- Door of a small electrical cabinet on a packing machine, opened by a key holder.
- Datum: middle of the opening, which is 486 wide and 550 high. The door's face is to lie flush with the cabinet's front. At the sides the opening ends in the bare edge of a 1.9 mm sheet lip; at the top and bottom it is bounded by plates 165 deep.
- Two hinges on the left edge, 192.5 above and below the middle. Their leaves lie on the door's face, 14 to 30 mm in from the opening's edge.
- Quarter-turn lock, 22 mm barrel, 191 to the right of the middle and 80 above it.
- A foam strip, 15 wide and 4.2 thick, goes round the door's rim and must be squeezed by about a quarter.
- Indoors, cardboard dust. 20 a year.

The foam strip shapes this door. It needs a rim at least 15 mm deep, so all four edges fold back 20 mm, and it needs a 3 mm gap to be squeezed from 4.2 mm. That makes the door 480 x 544.

At the top and bottom the plates squeeze the foam as they should, but at the two sides the bare lip can't: it is only 1.9 mm deep, and the door's bend takes up the first 3.8 mm of the rim, so foam on the flat would lie 1.9 mm behind the lip and let dust in. The cabinet's designer is therefore asked for a strip of 1.9 mm sheet, 18 wide and 550 long, welded on edge behind each side lip and flush with the opening, with its joints sealed. The cabinet must get these strips before the door is made; without them the foam isn't squeezed at the sides. The foam is laid 4 mm behind the door's face and ends at 19 mm, within the 20 mm rim and the strip, which reaches 19.9 mm.

The same folds stiffen the panel, so 1.52 mm DC01 is enough and the door weighs about 3.6 kg, light for two small hinges. The corners are relieved by 4.6 mm so that the four folds don't collide. They are welded shut afterwards, or dust would pass behind the foam.

The lock gets a 22.4 mm hole, cut with the outline. The hinge leaves are welded to the face, so there are no other holes to seal. Laser and press brake do the whole piece but for the corner welds.

The model, in OpenSCAD:

```openscad
/*
Sealer cabinet door.

The origin is the middle of the door's outer face. x points right as seen from the front, y down and z into the cabinet, so the lock's hole at y = -80 is above the middle.
*/

$fn = 96;

SKIN = 1.52;
COVER_LIP = 20;
DOOR_GAP = 3;
PULL_INSET = 52;
CATCH_RISE = 80;
SEALER_BOX = [550, 550, 165];
BOX_LIP = 32;
LOCK_HOLE = 22.4;
eps = 0.01;

module bore(d, z0, z1) {
    translate([0, 0, z0 - eps])
        cylinder(d = d, h = z1 - z0 + 2 * eps);
}

// A rectangle standing on y = 0 with its lower corners rounded.
module trough(w, h, r) {
    hull() {
        for (side = [-1, 1])
            translate([side * (w / 2 - r), r])
                circle(r);
        translate([-w / 2, r])
            square([w, h - r]);
    }
}

// Sheet of thickness t, bent to an inside radius of 1.5 t.
module sheet_section(span, depth, t) {
    difference() {
        trough(span, depth, 2.5 * t);
        translate([0, t])
            trough(span - 2 * t, depth, 1.5 * t);
    }
}

module fold(span, depth, t, length) {
    linear_extrude(length, center = true)
        sheet_section(span, depth, t);
}

// A panel on z = 0 with four rising flanges and relieved corners.
module tray(w, h, depth, t) {
    relief = 3 * t;
    rotate([90, 0, 0])
        fold(w, depth, t, h - 2 * relief);
    rotate([90, 0, 90])
        fold(h, depth, t, w - 2 * relief);
}

// w, h: the opening. d, rise: the hole's diameter and height above the middle, PULL_INSET in from the opening's right edge.
module steel_door(w, h, d, rise) {
    difference() {
        tray(w - 2 * DOOR_GAP, h - 2 * DOOR_GAP, COVER_LIP, SKIN);
        translate([w / 2 - PULL_INSET, -rise, 0])
            bore(d, 0, SKIN);
    }
}

steel_door(SEALER_BOX[0] - 2 * BOX_LIP, SEALER_BOX[1], LOCK_HOLE, CATCH_RISE);
```
